Lower half of a copper/copper sulfate reference cell on a climbing robot. It holds the solution and lets it touch passing water through a porous plug. Distances are from the cap's mouth.

- Cap, 25 mm outside: M18 × 1.5 internal thread 13.5 mm deep, then a 16.5 mm bore to a flat floor at 16 mm. A 12 × 2 mm O-ring lies on the floor.
- Copper rod, 5 mm thick, on the axis; it ends 1 mm outside the cap's mouth.
- Porous ceramic plug, 6 mm diameter, 4 mm long.
- Hose connector with a round neck, 7.9 mm diameter and 5 mm long; its end must meet the plug's outer face, so that water sweeps it.

The water is at 0.2 bar. The cell is opened by hand for refilling and used in any attitude. No metal but the copper may touch the solution. Ten a year.

PVC resists copper sulfate, does not conduct and threads cleanly. Everything is round about one axis, so the body is turned in two chuckings.

The 14.4 mm spigot leaves 1.6 mm above the cap's floor when the shoulder meets the cap, which squeezes the 2 mm O-ring by a fifth. Its first 5.4 mm are a plain 16 mm nose: a thread there would jam in the end of the cap's thread before the ring was pressed.

The chamber is 11 mm wide and 18.4 mm deep, 3 mm clear of the rod all round and at its end. Below it a 1 mm ledge with a 5 mm hole stops the ceramic plug. The plug's seat is 6.1 mm, and the connector's is 8.1 mm and 5 mm deep, so that neck and plug meet face to face, with room for glue. The 21 mm barrel stays inside the cap's outline and gives a grip for opening.

The part in FreeCAD (millimetres):

```python
"""Cell body, drawn upside down: z = 0 is the end of the nose, 14.4 mm inside the cap's mouth, and z rises towards the hose connector."""

import FreeCAD as App
import Part
from FreeCAD import Vector

cell_thread_d = 18
cell_nose_d, cell_nose_l = 16, 5.4  # the plain nose passes the tap's run-out and presses the O-ring
cell_d = 21
cell_l = 14
cell_spigot_l = 14.4
cell_bore = 11
cell_bore_l = 18.4
frit_seat_d = 6.1
frit_hole_d = 5
frit_ledge = 1
neck_seat_d = 8.1
neck_l = 5


def half_section(*runs):
    """The half section of a round piece, from its (diameter, z) corners."""
    points = [Vector(d / 2, 0, z) for run in runs for d, z in run]
    return Part.Face(Part.makePolygon(points + [points[0]]))


cell_spigot = [(cell_nose_d, 0), (cell_nose_d, cell_nose_l), (cell_thread_d, cell_nose_l + 1), (cell_thread_d, cell_spigot_l - 2.5), (15.8, cell_spigot_l - 2.5), (15.8, cell_spigot_l)]
cell_body_l = cell_spigot_l + cell_l
cell_barrel = [(cell_d, cell_spigot_l), (cell_d, cell_body_l - 1.5), (cell_d - 3, cell_body_l)]

ledge, mouth = cell_bore_l + frit_ledge, cell_body_l - neck_l
section = half_section([(cell_bore, 0)], cell_spigot, cell_barrel,
                       [(neck_seat_d, cell_body_l), (neck_seat_d, mouth), (frit_seat_d, mouth), (frit_seat_d, ledge), (frit_hole_d, ledge), (frit_hole_d, cell_bore_l), (cell_bore, cell_bore_l)])
body = section.revolve(Vector(0, 0, 0), Vector(0, 0, 1), 360)

result = body
Part.show(result)
```
